This part locates one corner of a phone in a tapping robot, and a phone must lift out and go back to the same place. It sits on a 20 mm wide aluminium profile whose top slot takes an M5 nut. Take the datum on the profile's top face, at its middle, level with the phone's far end. The phone's left edge is 4.85 mm to the right of the datum, and the phone runs to the right and toward the operator. It is 7.3 mm thick with 10 mm corner radii, and its back must lie 8 mm above the profile, on a stick-on rubber pad 5 mm across and 2 mm thick. Swipes push it with about 1 N and presses with up to 3 N. The raised stylus passes 23 mm above the profile. Twenty a year, used indoors.

Twenty pieces a year don't pay for a mould, and the loads are a few newtons, so the part is printed in PETG. It stands on its seat and needs no supports.

A ledge 6 mm high plus the 2 mm pad brings the phone's back to 8 mm. Above the ledge, a pocket follows the phone's outline and R10 corner with 0.15 mm play, so the phone drops in without force but can't wander.

The walls are 18 mm high. The glass is at 15.3 mm, so they stand 2.7 mm above it. The screw's head on top, 2.75 mm high, still clears the raised stylus by 2 mm. The wall at the phone's end is about 8 mm thick.

One M5 screw goes down through the full-height boss beside the phone. Its hole is a slot with 5.5 mm of travel along the profile, so the clamp can be pushed up to the phone while the nut stays where it is. Between slot and pocket about 2.4 mm of wall remains, enough for 1 N. The screw stands 5 mm from the phone's end, where the pocket's corner curves away from it; its nut is slid there along the profile. At 8 mm its button head, 9.5 mm across, would end only 0.07 mm short of the pocket, and the slot's side play of 0.25 mm could bring the head 0.18 mm over the pocket, so the phone could catch on it. The slot therefore lets the screw's axis come no further than 6 mm from the phone's end: even there, with all the side play against it, the head stays 0.2 mm behind the wall. The same play lets the clamp sit up to 0.25 mm to either side, which the clamps on the phone's other side take up in their slots.

The part in CadQuery (millimetres):

```python
"""Far left clamp."""

import cadquery as cq

CLEAR = {2: 2.4, 3: 3.4, 4: 4.5, 5: 5.5}
PROFILE = 20
HALF = PROFILE / 2
BASE = 300
RAIL_Y = BASE / 2 - HALF
NEST_X, NEST_PITCH = 37.5, 71
MEMBER_X = (-RAIL_Y, -31, NEST_X, NEST_X + NEST_PITCH)
PHONE_L = 138.4
PHONE_W = 67.3
PHONE_R = 10
PHONE_X = 76
NEST_PLAY = 0.15
CLAMP_H, LEDGE_H, STEP_H, CLAMP_EDGE = 18, 6, 10, 1
FIXED_SLOT = (0.5, 6)  # beside the phone's round corner, so that the screw's head stays clear of the pocket
FIXED_BASE, FIXED_WALL, FIXED_BOSS = (-14, 12.5, -7.5, 20), (-14, 12.5, -7.5, 1), (-7, 7, -2, 15)


def span(x0, x1, y0, y1):
    return [(x0, y0), (x1, y0), (x1, y1), (x0, y1)]


def make_level(outlines, way, height):
    level = cq.Workplane("XY")
    for outline in outlines:
        level = level.polyline([(u, way * v) for u, v in outline][::way]).close().extrude(height)
    return level.edges("|Z").fillet(CLAMP_EDGE)


def make_clamp(rail_x, way, base, walls, slot):
    """A stepped corner with a ledge under the phone. Sizes run toward the phone's middle: way is 1 at its near end, -1 at its far end."""
    part = make_level([base], way, STEP_H).union(make_level(walls, way, CLAMP_H))
    phone = (
        cq.Workplane("XY", origin=(PHONE_X - rail_x, way * PHONE_L / 2, LEDGE_H))
        .rect(PHONE_W + 2 * NEST_PLAY, PHONE_L + 2 * NEST_PLAY)
        .extrude(CLAMP_H)
        .edges("|Z")
        .fillet(PHONE_R)
    )
    v0, v1 = slot
    screw_slot = (
        cq.Workplane("XY")
        .center(0, way * (v0 + v1) / 2)
        .slot2D(v1 - v0 + CLEAR[5], CLEAR[5], 90)
        .extrude(CLAMP_H)
    )
    return part.cut(phone).cut(screw_slot)


way = -1

result = make_clamp(MEMBER_X[2], way, span(*FIXED_BASE), [span(*FIXED_WALL), span(*FIXED_BOSS)], FIXED_SLOT)
```
